- Stiffener under the floor of a tilting melting furnace's body. Each furnace has two, so 120 are needed a year.
- The floor is a 10 mm mild steel plate, 710 mm wide between the side walls that hold it and 686 mm from front to rear. Measure x from its middle and heights from its underside.
- The stiffeners run across it, centred 260 and 450 mm behind the body's front.
- A brittle castable hearth stands on the floor with coil, lining and crucible. As an upper limit, take the whole lined body with 150 kg of copper: an estimated 630 kg, or 6.2 kN, spread over the floor. It should sag less than 1 mm.
- Room: a beam of the stand lies 105 mm below the floor. Beside the rear stiffener a cable clip reaches in to x = -310 mm.
- Foundry hall at 40 °C, with dust and metal splashes.

The floor has to stay flat under a hearth that can't bend with it, so stiffness decides, not strength. As a plain 10 mm plate on a 710 mm span it would sag 5 × 6,200 × 710³ / (384 × 210,000 × 57,200) = 2.4 mm. Two ribs 30 mm high and 10 mm thick raise the second moment of area from 57,200 to about 323,000 mm⁴, which brings the sag down to about 0.5 mm.

I cut them by laser from S235, which welds readily to the floor, and paint them with the body. A flat profile needs no bending or machining.

Each rib is 600 mm long and so ends 55 mm short of the walls, and 10 mm short of the cable clip. Over the last 50 mm its height falls from 30 to 10 mm, because the bending moment also falls toward the walls. The beam below stays 75 mm away.

The part in FreeCAD (millimetres):

```python
"""Floor rib."""

import FreeCAD as App
import Part
from FreeCAD import Vector

WALL_T = 10
SKID_HALF = 300
FLOOR_RIB_H = 30

corners = [
    (-SKID_HALF, 0),
    (-SKID_HALF, -WALL_T),
    (50 - SKID_HALF, -FLOOR_RIB_H),
    (SKID_HALF - 50, -FLOOR_RIB_H),
    (SKID_HALF, -WALL_T),
    (SKID_HALF, 0),
]
points = [Vector(x, -WALL_T / 2, z) for x, z in corners]
outline = Part.makePolygon(points + points[:1])

result = Part.Face(outline).extrude(Vector(0, WALL_T, 0))
Part.show(result)
```
